- Side wall of a shallow box on a serving rack's left flank. The box holds a guest's touch button and a small optical sensor.
- Datum: box centre on the rack's outer face; x along the rack with the front at -x, y up, z outward.
- Rack: flat 1.5 mm stainless, 156 mm wide here.
- Cover: 156 x 76 mm, corners of 4 mm; it rests on six standoffs, 20.5 mm off the rack, at x ±69 and y -29, 0 and 29.
- Button: reaches inward to z 8.
- Sensor: looks forward through an 8 mm lens at y 14, z 9.
- Below: a rib, about 25 mm wide at its top, ends at the middle of the underside.
- Wiped daily, touched by guests.
- 200 a year.

Rack and cover already form the back and front, so only the rim is missing. I make it from one strip of 1.5 mm stainless 304, 20.5 mm wide, so the cover meets wall and standoffs together.

The strip is bent round four corners of 4 mm outside radius to 156 x 76 mm, flush with the cover. Its ends stop 46 mm apart in the middle of the underside, over the rib. They never meet, so there is no butt joint to weld and polish, and small errors in the bends do no harm.

In the front wall a window 26 mm high and 10 wide, from z 4 to 14, clears the sensor's lens. It is cut in the flat before bending. The strip is tumbled to take off sharp edges, welded to the rack and polished with it.

The part in build123d (millimetres):

```python
"""Left button box."""

import math
from build123d import *

def walk(start, heading, steps, t):
    """Each step's first and last place and heading, with the middle one between them for a bend."""
    p, legs = Vector(*start), []
    for step in steps:
        ahead = Vector(1, 0).rotate(Axis.Z, heading)
        if isinstance(step, tuple):
            centre = p + ahead.rotate(Axis.Z, math.copysign(90, step[0])) * (step[1] + t / 2)
            legs.append([(centre + (p - centre).rotate(Axis.Z, step[0] * f), heading + step[0] * f) for f in (0, 0.5, 1)])
        else:
            legs.append([(p, heading), (p + ahead * step, heading)])
        p, heading = legs[-1][-1]
    return legs


def bent(start, heading, steps, t):
    """The section of a bent strip."""
    legs = walk(start, heading, steps, t)
    beside = lambda pose, side: pose[0] + Vector(0, side * t / 2).rotate(Axis.Z, pose[1])
    edges = [(Edge.make_line if len(leg) == 2 else Edge.make_three_point_arc)(*(beside(pose, side) for pose in leg)) for side in (1, -1) for leg in legs]
    face = Face(Wire(edges + [Edge.make_line(beside(pose, 1), beside(pose, -1)) for pose in (legs[0][0], legs[-1][-1])]))
    return face if face.normal_at().Z > 0 else -face


def half_way(y, middle, steps, t):
    """Where a strip ends that crosses x = 0 at y, with its middle step there."""
    return walk((0, y), 0, [(middle[0] / 2, middle[1]) if isinstance(middle, tuple) else middle / 2, *steps], t)[-1][-1]


def both_ways(y, middle, steps, t):
    """The section of a strip that is alike on both sides of x = 0."""
    end, heading = half_way(y, middle, steps, t)
    return bent((-end.X, end.Y), -heading, [*steps[::-1], middle, *steps], t)


RACK_T = 1.5
RACK_TOP = 78
BOX_H, BOX_DEEP, BOX_CORNER = 76, 22, 4
BOX_GAP = 46  # the box's wall is open over the rib
BOX_WINDOW = (10, 26, 6)  # width, height, middle
side = 1

t, corner = RACK_T, (-90, BOX_CORNER - RACK_T)
with BuildPart() as box:
    with BuildSketch():
        add(both_ways((BOX_H - t) / 2, 2 * (RACK_TOP - BOX_CORNER), [corner, BOX_H - 2 * BOX_CORNER, corner, RACK_TOP - BOX_CORNER - BOX_GAP / 2], t))
    extrude(amount=BOX_DEEP - t)
    with Locations((-side * RACK_TOP, BOX_WINDOW[2], 4 + BOX_WINDOW[0] / 2)):
        Box(6, BOX_WINDOW[1], BOX_WINDOW[0], mode=Mode.SUBTRACT)

result = box.part
```
